Two screws in a brake caliper spreader must not turn relative to each other while they move 30 mm apart. This key links them and also ends the opening.

Measure from the floor of the nut, z = 0. The nut's web is 2 mm thick above it, with a hexagon hole 7.1 mm across flats and a 90 degree countersink opening to 8.6 mm. Above the web is a 13 mm hollow, and the tool's face is at z = 5.4. Below, the stud has a hexagon guide 8.15 mm across flats and 2.3 mm long, then a 10.2 mm bore. The guide starts at z = -0.2 closed and -30.2 open. The tool's other face is at z = -34.6 when closed.

The key goes in from the stud's far end, after both screws are in place. If one jaw finds no hold of its own, the key carries about 8 N m in work and 20 N m on a seized piston. At full opening it takes up to 14.2 kN of pull. Greased; 20,000 a year.

Because it enters through the stud, everything except the last end must pass the 8.15 mm guide. So the key is an 8 mm hexagon bar with a fixed foot at one end and a head made in place at the other. The bar is 32.5 mm long: 0.2 mm of gap, 2.3 mm of guide and 30 mm of travel.

The foot is 10 mm across and 2 mm thick. It shears round the hexagon's outline, 55 mm², so 14.2 kN gives 256 MPa. It ends at z = -34.5, just inside the tool's face.

At the nut a 7 mm hexagon tenon passes the web. Its end is spun into the countersink and over the web as a head 10 mm across and 1.4 mm high. The tenon sees 14,200 / 42 = about 335 MPa. A twist of 20 N m puts about 310 MPa of shear on it, near its yield, so this needs a test. I choose 23MnB4, cold headed and blackened but left unhardened, since a hard tenon could not be riveted. I estimate that foot and head hold about 17 kN, still to be tested.

The part in CadQuery (millimetres):

```python
"""Key. As set; the shoulder that lies under the nut's web is on z = 0."""

import math

import cadquery as cq

TURNS = 10  # of the hub, the threaded sleeve that drives both screws, from closed to open
CHAMFER = 0.3
NUT_WEB = 2  # under the hollow in the nut's neck; it holds the key
NUT_PITCH = 1
END_PLAY = 0.2  # from the nut's floor to the ends of hub and stud, when closed
STUD_PITCH = 2
STROKE = TURNS * (STUD_PITCH + NUT_PITCH)
KEY_HEAD_D, KEY_HEAD_H = 10, 1.4  # the round end inside the nut's neck
SINK_D = 8.6  # 90 degree countersink in the nut's web, which the head fills
KEY_FOOT_H = 2  # the foot is as wide as the head
KEY_FLATS = 8
TENON_FLATS = 7
GUIDE_L = 2.3  # hexagon hole in the stud's end
KEY_L = END_PLAY + GUIDE_L + STROKE  # from its foot to the nut's floor


def hexagon(flats):
    return cq.Workplane("XY").polygon(6, flats / math.cos(math.pi / 6))


shank = hexagon(KEY_FLATS).extrude(-KEY_L)
tenon = hexagon(TENON_FLATS).extrude(NUT_WEB)
foot = (
    cq.Workplane("XY")
    .workplane(offset=-KEY_L - KEY_FOOT_H)
    .circle(KEY_HEAD_D / 2)
    .extrude(KEY_FOOT_H)
)
head = (
    cq.Workplane("XZ")
    .polyline(
        [
            (0, 0),
            (SINK_D / 2 - NUT_WEB, 0),
            (SINK_D / 2, NUT_WEB),
            (KEY_HEAD_D / 2, NUT_WEB),
            (KEY_HEAD_D / 2, NUT_WEB + KEY_HEAD_H),
            (0, NUT_WEB + KEY_HEAD_H),
        ]
    )
    .close()
    .revolve(360, (0, 0, 0), (0, 1, 0))
)

result = shank.union(tenon).union(foot).union(head).edges(">Z").fillet(CHAMFER)
```
